- Keeps a drone's rotor shaft from being pulled up out of its bearings.
- Datum: lower face of the lower bearing, a 6003 (17 × 35 × 10 mm). Its inner ring is about 22.8 mm outside, and only this ring may be touched.
- Shaft: 17 mm, ending 0.6 mm above the datum, with an M6 thread 13 mm deep in its end.
- Room below the datum: a round pocket, 35 mm wide and 8.3 mm deep, closed by a plate once the motor is mounted.
- Load: 570 N upward on the shaft, plus whatever preload clamps the inner rings together.
- Turns with the shaft at up to 2600 rpm; damp cooling air passes close by.
- 800 pieces a year.

This is a thick washer that turns, so it should be round, balanced and rustproof. It is turned from 303 stainless bar, which cuts easily and needs no coating.

At 22 mm across it bears on nearly the whole face of the inner ring and stays clear of the seal. The shaft ends 0.6 mm short, so the disc bears on the ring and not on the shaft, and tightening the screw clamps the rings.

It is 5 mm thick. A countersink of 13.5 mm takes an M6 flat head, so nothing stands below the disc and 3.3 mm stays free above the closing plate. A cap head would need 6 mm more and would hit it. The preload loads it far more than the rotor does: tightened to 6 N m, with thread locker, the M6 screw pulls about 6 / (0.2 × 0.006) = 5000 N. With the rotor's 570 N that makes 5570 N, which over a 17 mm circle, 5 mm deep, is about 21 MPa in shear. Bending counts for more: the head pulls on a circle of about 10 mm and the ring holds at 17 mm, so the moment is 5570 × 3.5 / 2π = 3100 N mm, on a section of about 6.5 × 5² / 6 = 27 mm³. That is about 115 MPa at the ring's mean radius of 7 mm, but the stress rises toward the hole, to about 115 × 7 / 3.3 = 244 MPa at its upper edge. 303 yields at over 200 MPa, so that edge may give a little as the screw is tightened. The disc as a whole holds at that torque: its section yields right through only at about 200 × 6.5 × 5² / 4 = 8100 N mm, 2.6 times the moment.

The 6.6 mm hole and the 0.5 mm chamfer on the outer edge are ordinary turning work.

The part in CadQuery (millimetres):

```python
"""Retainer. z = 0 is its lower face, with the countersink; its upper face, at z = 5, lies on the datum."""

import cadquery as cq

CLEAR = {3: 3.4, 4: 4.5, 5: 5.5, 6: 6.6, 8: 9.0}  # ISO 273, medium
LEAD = 0.5  # lead-in chamfer
RETAINER_D = 22
RETAINER_T = 5

retainer = (
    cq.Workplane("XY")
    .circle(RETAINER_D / 2)
    .extrude(RETAINER_T)
    .faces("<Z")
    .edges()
    .chamfer(LEAD)
    .faces("<Z")
    .workplane(origin=(0, 0, 0))
    .cskHole(CLEAR[6], 13.5, 90)
)

result = retainer
```
